The tilt motor of a camera drive turns a small belt pinion, whose plastic toothed body needs a core to hold it on the shaft. Measured from the motor's face, the 5 mm shaft ends at 20 mm and has a flat from 5 mm on, 2 mm from its axis. The toothed body has a 7.48 mm bore, runs from 11.9 to 19 mm and has a flange only at its far end; its tooth roots are 11 mm across.

The core must guide the other edge of the belt, whose back runs 6.85 mm from the axis. A wall ends 2.5 mm from the motor's face, and the finished pinion must pass its 22.3 mm wide opening. Peak torque is 0.14 N m and the belt pulls sideways with 30 N. The motor has to come off again for service. Quantity: 4,000 a year.

The hub must grip a flatted shaft and come off again, so it gets an M3 set screw that bears on the flat. Plastic would not hold that thread; 6061 aluminium does, and a lathe makes the round shape from bar.

The toothed body leaves little room. A sleeve 7.5 mm across gives it 0.02 mm of press and leaves 1.8 mm of plastic under the tooth roots, with 1.2 mm of metal round the shaft. That is too thin for a thread, so the screw goes in a boss on the motor's side, 7.8 mm from the face and on the flat. At 14.5 mm across, the boss just hides a 5 mm screw: its end stands 7 mm from the axis.

The press only centres the toothed body: a moulded bore can vary by more than 0.02 mm, and plastic creeps. On a plain sleeve the body could slip under the peak torque. So the sleeve has a straight knurl 0.1 mm deep, whose crests rise as much and bite into the bore, with a plain land 1.5 mm long left at each end to centre the body. The peak torque is 37 N at the sleeve, which puts less than 2 N/mm² on the flanks of the 56 ridges, each 4.1 mm long. The knurl takes 0.1 mm each from the plastic and the metal, which both can spare.

Between sleeve and boss is a flange, 17.5 mm across and 0.9 thick. It stands 1.9 mm above the belt's back and still passes the opening. The bore is 5.02 mm, and the boss ends 2 mm short of the wall.

The model, in CadQuery:

```python
"""Tilt pinion hub. z = 0 is the belt's side of its flange, 11.9 mm from the motor's face, and z runs toward the motor."""

import cadquery as cq

LEAD_IN = 0.4
TILT_PINION_TEETH = 20
BELT_LINE = 15  # from a motor's face to the middle of its belt
PINION_FACE, PINION_FLANGE_T, PINION_NECK = 6.2, 0.9, 14.5
SLEEVE_BORE = 5.02
SLEEVE_KNURL = 0.1  # deep; its crests rise as much and give the grip, while the plain lands only centre the body
KNURL_RIDGES, KNURL_LAND = 56, 1.5  # straight ridges, and the length of the plain land at each end
SET_SCREW_D = 3
SET_SCREW_Z = 7.8
TILT_PINION_Z = BELT_LINE - PINION_FACE / 2
TILT_PINION = {"teeth": TILT_PINION_TEETH, "flange": 17.5, "sleeve": 7.5, "neck": 0, "boss": 6.5, "screw": TILT_PINION_Z - SET_SCREW_Z}  # boss toward the motor


def pinion_hub(flange, sleeve, neck, boss, screw, **_):
    """A knurled sleeve with the pinion's other flange; its set screw bears on the flat of the motor's shaft."""
    end, top, bore, c = -PINION_FACE - PINION_FLANGE_T - neck, PINION_FLANGE_T + boss, SLEEVE_BORE / 2, min(boss, LEAD_IN)
    crest, low, high = sleeve / 2 + SLEEVE_KNURL, end + KNURL_LAND, -KNURL_LAND
    section = [
        (bore, end + 0.3), (bore + 0.3, end), (sleeve / 2 - LEAD_IN, end), (sleeve / 2, end + LEAD_IN),
        (sleeve / 2, low), (crest, low), (crest, high), (sleeve / 2, high), (sleeve / 2, 0), (flange / 2, 0), (flange / 2, PINION_FLANGE_T),
        (PINION_NECK / 2, PINION_FLANGE_T), *([(PINION_NECK / 2, top - c)] if boss > c else []), (PINION_NECK / 2 - c, top),
        *([(bore, top)] if neck else [(bore + 0.3, top), (bore, top - 0.3)]),  # the shaft enters at the boss
    ]
    hub = cq.Workplane("XZ").polyline(section).close().revolve(360, (0, 0), (0, 1))

    # the knurl's grooves
    groove = (
        cq.Workplane("XY", origin=(0, 0, low))
        .polyline([(crest - 2 * SLEEVE_KNURL, 0), (crest + 0.01, -2 * SLEEVE_KNURL - 0.01), (crest + 0.01, 2 * SLEEVE_KNURL + 0.01)])
        .close()
        .extrude(high - low)
        .val()
    )
    grooves = cq.Workplane("XY").polarArray(0, 0, 360, KNURL_RIDGES).eachpoint(lambda loc: groove.moved(loc))
    hub = hub.cut(grooves)

    set_screw = cq.Workplane("XZ", origin=(0, 0, screw)).circle(SET_SCREW_D / 2).extrude(PINION_NECK)  # M3
    return hub.cut(set_screw)


result = pinion_hub(**TILT_PINION)
```
